The rear of a robot joint's 80 mm body needs a cover that takes knocks, draws heat from the control board and steadies a turning 15 mm cable tube in a 15 x 21 x 4 mm bearing. Rearwards from the cover's front rim, with angles anticlockwise as seen from the front, a 76.9 mm spigot enters 3.5 mm, the board's rear face lies at 26.4 mm, three M2.5 standoffs (50 mm circle; 60°, 180°, 300°) end at 32.4 mm, and the bearing sits from 29.5 to 33.5 mm. On the board stand power sockets (5.2 x 10.2 mm, radius 30 mm, 201° and 246°), bus sockets (3.5 x 8.4 mm, radius 25.4 mm, 117° and 155°), all over 35 mm from the rim at their tops, a lamp (radius 20 mm, 206°) and a 31 mm row of transistors, 1 mm high, square to the 0° line at 23.5 mm; 1,000 covers a year, for indoor use.

Heat rules out a plastic cover, and 1,000 a year does not pay for a die, so the cup is turned from a slug of 6061-T6 and its floor milled.

It is 35 mm long with a 1.5 mm wall and a 2.5 mm floor. A ridge 4 mm high and 36 mm long faces the transistors. It stops 2.1 mm from the board, which leaves 1.1 mm above them for a soft thermal pad.

The bearing sits in a 24 mm boss with a 1.5 mm lip behind it, held by retaining compound that fills its 0.04 mm of play, and the tube's end shows in a 15.7 mm hole.

The floor's inside lies at 32.5 mm, only 0.1 mm beyond the standoffs. The 1.6 mm board alone may be 0.16 mm too thick, and under a plain floor the standoffs would then hold the rim off by 0.06 mm and pass knocks to the board. The floor therefore has a recess over each standoff, 6.2 mm wide and 0.5 mm deep, for 3 x 6 mm steel shims. At assembly the standoffs and recesses are measured from the rim's seat, and shims are picked in steps of 0.1 mm and glued in, to leave 0.1 mm, within 0.05 mm. At nominal sizes they are 0.5 mm thick. The rim thus seats first, and a knock goes mainly into the body. The model shows only the cover, without the shims. Three countersunk screws lie flush.

The sockets stand in windows of 9 × 13.5 mm and 7.5 × 11.5 mm. The bus windows are set 1.4 mm inward of their sockets, for the plugs' latches.

The part in CadQuery (millimetres):

```python
"""Back cover. The front rim lies on z = 0 and +z points forward, so distances rearwards from the rim are negative z."""

import math
import cadquery as cq

EDGE = 0.3
PLAY = 0.04
BODY_D = 80
TAIL_OD = 21
TAIL_W = 4
BOARD_SCREW_HOLE = 2.7
PILLARS = 3
PILLAR_PCD = 50
PILLAR_ANGLE = 60
COVER_L, COVER_BORE, COVER_FLOOR_T, COVER_HOLE_D, COVER_EDGE, COVER_SINK_D = 35, 77, 2.5, 15.7, 0.8, 5.6
TAIL_BOSS_D, TAIL_LIP_T, TAIL_RELIEF_D, TAIL_RELIEF = 24, 1.5, 19, 0.4
RIDGE_X, RIDGE_L, RIDGE_W, RIDGE_H = 23.5, 36, 5, 4
POWER_R, POWER_ANGLES, POWER_WINDOW = 30, (201, 246), (9, 13.5)
BUS_R, BUS_ANGLES, BUS_WINDOW = 24, (155, 117), (7.5, 11.5)
WINDOW_R, LAMP_R, LAMP_ANGLE, LAMP_HOLE_D = 1.5, 20, 206, 3
SHIM_SEAT_D, SHIM_SEAT_DEPTH = 6.2, 0.5  # for 3 x 6 shims, picked at assembly to end 0.1 short of the standoffs


def polar(radius, angle):
    return radius * math.cos(math.radians(angle)), radius * math.sin(math.radians(angle))


def spaced(count, start=0):
    return [start + k * 360 / count for k in range(count)]


def corners(side):
    """One side of a turned section as (diameter, z) points, with its chamfers worked out."""
    points = []
    for k, (d, z, *size) in enumerate(side):
        if not size:
            points.append((d, z))
            continue
        for next_d, next_z, *_ in (side[k - 1], side[k + 1]):
            share = size[0] / math.hypot((next_d - d) / 2, next_z - z)
            points.append((d + (next_d - d) * share, z + (next_z - z) * share))
    return points


def sides(outside, inside):
    """Outside and bore of a turned section, each from the rear face to the front face, with the chamfers at both faces."""
    return tuple(corners([other[0][:2], *side, other[-1][:2]])[1:-1] for side, other in ((outside, inside), (inside, outside)))


def turned(outside, inside):
    outer, inner = sides(outside, inside)
    section = cq.Workplane("XZ").polyline([(d / 2, z) for d, z in outer + inner[::-1]]).close()
    return section.revolve(360, (0, 0, 0), (0, 1, 0))


PILLAR_ANGLES = spaced(PILLARS, PILLAR_ANGLE)
COVER_FLOOR, TAIL_AT = -COVER_L + COVER_FLOOR_T, -COVER_L + TAIL_LIP_T
COVER_OUTSIDE = [(BODY_D, -COVER_L, COVER_EDGE), (BODY_D, 0, EDGE)]
COVER_INSIDE = [(COVER_HOLE_D, -COVER_L, EDGE), (COVER_HOLE_D, TAIL_AT - TAIL_RELIEF), (TAIL_RELIEF_D, TAIL_AT - TAIL_RELIEF), (TAIL_RELIEF_D, TAIL_AT),
                (TAIL_OD + PLAY, TAIL_AT), (TAIL_OD + PLAY, TAIL_AT + TAIL_W, EDGE), (TAIL_BOSS_D, TAIL_AT + TAIL_W), (TAIL_BOSS_D, COVER_FLOOR + RIDGE_H),
                (COVER_BORE, COVER_FLOOR + RIDGE_H), (COVER_BORE, 0, EDGE)]


def cover_floor():
    """The floor is sunk round the bearing boss and the ridge that cools the transistors."""
    return (
        cq.Workplane("XY", origin=(0, 0, COVER_FLOOR))
        .circle(COVER_BORE / 2)
        .circle(TAIL_BOSS_D / 2)
        .moveTo(RIDGE_X, 0)
        .slot2D(RIDGE_L, RIDGE_W, 90)
        .extrude(RIDGE_H)
    )


cover = turned(COVER_OUTSIDE, COVER_INSIDE).cut(cover_floor())

for radius, angles, window in ((POWER_R, POWER_ANGLES, POWER_WINDOW), (BUS_R, BUS_ANGLES, BUS_WINDOW)):
    opening = (
        cq.Workplane("XY")
        .box(*window, COVER_FLOOR_T, centered=(True, True, False))
        .edges("|Z")
        .fillet(WINDOW_R)
        .translate((radius, 0, -COVER_L))
    )
    for a in angles:
        cover = cover.cut(opening.rotate((0, 0, 0), (0, 0, 1), a))

cover = cover.cut(
    cq.Workplane("XY", origin=(0, 0, -COVER_L))
    .pushPoints([polar(LAMP_R, LAMP_ANGLE)])
    .circle(LAMP_HOLE_D / 2)
    .extrude(COVER_FLOOR_T)
)

# seen from the rear, y is reversed and so are the angles
rear = cq.Workplane(cq.Plane(origin=(0, 0, -COVER_L), xDir=(1, 0, 0), normal=(0, 0, -1)))
cover = (
    cover.copyWorkplane(rear)
    .pushPoints([polar(PILLAR_PCD / 2, -a) for a in PILLAR_ANGLES])
    .cskHole(BOARD_SCREW_HOLE, COVER_SINK_D, 90, depth=COVER_FLOOR_T)
)

# the shims' recesses, in the floor's inside
cover = cover.cut(
    cq.Workplane("XY", origin=(0, 0, COVER_FLOOR))
    .pushPoints([polar(PILLAR_PCD / 2, a) for a in PILLAR_ANGLES])
    .circle(SHIM_SEAT_D / 2)
    .extrude(-SHIM_SEAT_DEPTH)
)

result = cover
```
